- Sets the two ends of a camera lens's focusing travel. Its angle on the lens cell must be adjustable without steps, then locked, so that infinity is sharp at one end.
- Datum: lens axis; z counts forward from the front face of the lens board.
- Lens cell: barrel 31.14 mm across, front face at z 22.6 with a 28.6 mm opening. A gear on it ends at z 17.1. The cell turns 160° and moves 0.9 mm forward.
- Fixed plate round the ring: bore 35.2 mm, z 18 to 19.3.
- Fixed stops on that plate: two 2 mm pins at radius 19.2, 173.6° apart, reaching z 21.9.
- A knurled rim with a 34.72 mm bore is pushed on from the front, down to z 22.2, and carried by the ring.
- Torque at a stop: 125 N·mm, from a hard turn of the focus wheel.
- Outdoor use; 10,000 a year.

Stepless adjustment rules out a key or a flat, so a plain ring turns on the barrel and one M1.6 screw, 3 mm long with a 2.5 mm head, does two jobs. Its tip locks the ring to the cell, and its head, held about 1.2 mm off the ring, runs between the stop pins. At z 20.8 it still meets them after the cell has moved forward. A standard 3 mm cheese head would reach z 22.3 and foul the rim.

Friction must hold 125 / 15.6 = 8 N. Tip and opposite wall share it, so at a friction of 0.15 the screw has to press with 27 N, which is little for M1.6. The 1.8 mm wall gives it five threads.

The ring is turned from brass C360 tube and painted black, but its bore, its thread and the front 1.6 mm of its outside, where the rim sits, stay bare: a coat of paint would use up the 0.03 mm gap on the barrel. Its bore is 31.2 mm, and a front lip rests on the cell's face to set its depth. The outside, 34.8 mm, clears the plate by 0.2 mm all round and is 0.08 mm over the rim's bore, for a press fit.

The part in OpenSCAD (millimetres):

```openscad
// Stop ring.

$fn = 96;

FACE_Z = 18;
STOP_SCREW_AT = 168;

BARREL_R = 17.4;
STOP_WALL = 1.8;
STOP_Z = 20.8;
SEAT_R = BARREL_R - STOP_WALL;
CELL_FRONT = 22.6;
BARREL_FRONT = 23.8;

eps = 0.01;

module casting() {
    rotate_extrude($fn = 192)
        polygon([
            [SEAT_R, FACE_Z + 0.2],
            [BARREL_R, FACE_Z + 0.2],
            [BARREL_R, BARREL_FRONT],
            [16.6, BARREL_FRONT],
            [14.6, CELL_FRONT + 0.4],
            [14.6, CELL_FRONT],
            [SEAT_R, CELL_FRONT],
        ]);
}

module stop_bore() {
    rotate([0, 0, STOP_SCREW_AT])
        translate([SEAT_R - 0.1, 0, STOP_Z])
            rotate([0, 90, 0])
                cylinder(d = 1.6, h = STOP_WALL + 0.1 + eps);
}

difference() {
    casting();
    stop_bore();
}
```
